Rain cover for the electronics on a spray drone's nose. The units are sealed themselves. Datum: the front face of the frame's front beam, at mid-height and mid-width; the beam is 90 mm high and 30 mm deep.

- Tray floor: 85 mm down, 158 mm to each side at 52 mm forward, 101 mm at 88 mm forward.
- Units on top: up to 103 mm high, 124 mm to each side, 56 mm forward.
- Satellite antenna: 28 mm mast, 36 mm forward, 144 mm high. It and two other antennas look up through the cover. So does a radar, and another looks forward through the front wall, 23 to 83 mm down.
- Two M4 threads, 118 mm to each side, 75 mm up, 23 mm behind the datum, facing aft.
- Frame corners, as high as the beam, fill the room outside 45° lines that start 140 mm to each side, 32 mm forward.
- A plate 112 mm wide and 4 mm thick lies on the beam.
- Two batteries stand behind the beam, from 30.5 mm behind the datum. They lift out upward, which frees the way to the M4 threads.
- A camera hangs below, its top 115 mm down, and looks forward.
- Lifts off upward. Sun and farm chemicals. 200 a year.

Antennas and radars look out through this cover, so it has to be plastic, and ASA keeps its colour and toughness in the sun. It is about 265 mm deep. A sheet drawn that far would thin at the corners, so it is injection moulded with an even 2.5 mm wall and 0.6° of draft.

A flat roof over the tall antenna would lift the whole hood. The roof stays at 108 mm, just over the other units, and only a small dome rises to 154 mm, which leaves 7.5 mm above the mast.

The skirt ends 111 mm down, above the camera's view. The back is cut away for the beam, the frame's corners and the plate on the beam, so the hood drops on from above. Two screws from behind hold it, through 4.5 mm holes drilled after moulding; a side slide in the mould would cost more than drilling 200 a year.

The faceted sides stiffen the thin wall.

The part in CadQuery (millimetres):

```python
"""Hood. A faceted shell with a raised top for the satellite antenna; it drops over the tray and is screwed to it from behind.
The origin lies 170 mm behind the brief's datum, at the same height; the nose points to -Y and up is +Z."""

import math
import cadquery as cq

BEAM_H = 90
DECK = BEAM_H / 2
DOCK_HALF = 56
COVER_T = 4
HOOD_PLAN = [(103, -261), (166, -221), (189, -196), (189, -143.7)]
HOOD_Z, HOOD_WALL, HOOD_BEVEL, HOOD_CHIN = (-111, 108), 2.5, 11, 152
HOOD_DRAFT = 0.6
DOME_BASE, DOME_TOP, DOME_Z = (65, -248, -165), (46, -231, -181), 154
HOOD_SCREWS = (118, 75)
CLEAR = {3: 3.4, 4: 4.5, 5: 5.5, 6: 6.6, 8: 9}


def tan(degrees):
    return math.tan(math.radians(degrees))


def both(half):
    return -half, half


def outline(corners):
    return cq.Wire.makePolygon(corners, close=True)


def rounded(wire, radius):
    face = cq.Face.makeFromWires(wire)
    return face.fillet2D(radius, face.Vertices()).outerWire()


def oblong(u, v):
    return outline([(u[0], v[0]), (u[1], v[0]), (u[1], v[1]), (u[0], v[1])])


def mirrored(corners):
    """The corners of a right half, and those of the left half after them."""
    return [*corners, *((-x, y) for x, y in reversed(corners))]


def taper(*levels):
    """A ruled loft through (height, wire) levels."""
    wires = [wire.moved(cq.Location((0, 0, h))) for h, wire in levels]
    return cq.Workplane(obj=cq.Solid.makeLoft(wires, True))


def hood_plan(inset, radius=5):
    return rounded(outline(mirrored(HOOD_PLAN)).offset2D(-inset, "intersection")[0], radius)


def dome_plan(size, inset):
    return rounded(oblong(both(size[0] - inset), (size[1] + inset, size[2] - inset)), 12 - inset)


def hood_body(wall):
    """The hood's outside, or with a wall its room."""
    (bottom, top), lean = HOOD_Z, tan(HOOD_DRAFT)
    eaves = top - HOOD_BEVEL - 0.4 * wall
    shell = taper((bottom, hood_plan(wall + bottom * lean, 6 - wall)), (eaves, hood_plan(wall + eaves * lean, 6 - wall)),
                  (top - wall, hood_plan(HOOD_BEVEL + 0.5 * wall, 6 - wall)))
    dome = taper((top - wall, dome_plan(DOME_BASE, 0.65 * wall)), (DOME_Z - 3 - 0.5 * wall, dome_plan(DOME_TOP, 0.85 * wall - 1)),
                 (DOME_Z - wall, dome_plan(DOME_TOP, 3 + 0.3 * wall)))
    return shell.union(dome)


def hood_notch():
    """Room for the frame's corners and the beam, and above it for the plate that lies on the beam."""
    lean, bottom = tan(HOOD_DRAFT), HOOD_Z[0]
    plan = lambda g: outline(mirrored([(138, -202 - g), (200, -264 - g), (220, -264 - g), (220, -130)]))
    notch = taper((bottom, plan((DECK - bottom) * lean * 1.5)), (DECK + 0.3, plan(0)))
    notch = notch.union(taper((DECK, oblong(both(DOCK_HALF + 1), (-150, -130))),
                              (DECK + COVER_T + 0.5, oblong(both(DOCK_HALF + 0.5), (-150, -130)))))
    for side in (1, -1):
        notch = notch.union(
            cq.Workplane("XZ", origin=(0, -200, 0))
            .polyline([(side * HOOD_CHIN, bottom), (side * (HOOD_CHIN + 25), bottom + 25), (side * (HOOD_CHIN + 25), bottom)])
            .close()
            .extrude(64)
        )
    return notch


def hood_moulding():
    return hood_body(0).cut(hood_body(HOOD_WALL)).cut(hood_notch())


HOOD_BACK = HOOD_PLAN[-1][1] - HOOD_SCREWS[1] * tan(HOOD_DRAFT)
HOOD_HOLES = (
    cq.Workplane("XZ", origin=(0, HOOD_BACK, HOOD_SCREWS[1]))
    .pushPoints([(x, 0) for x in both(HOOD_SCREWS[0])])
    .circle(CLEAR[4] / 2)
    .extrude(HOOD_WALL + 1, both=True)
)

result = hood_moulding().cut(HOOD_HOLES)
```
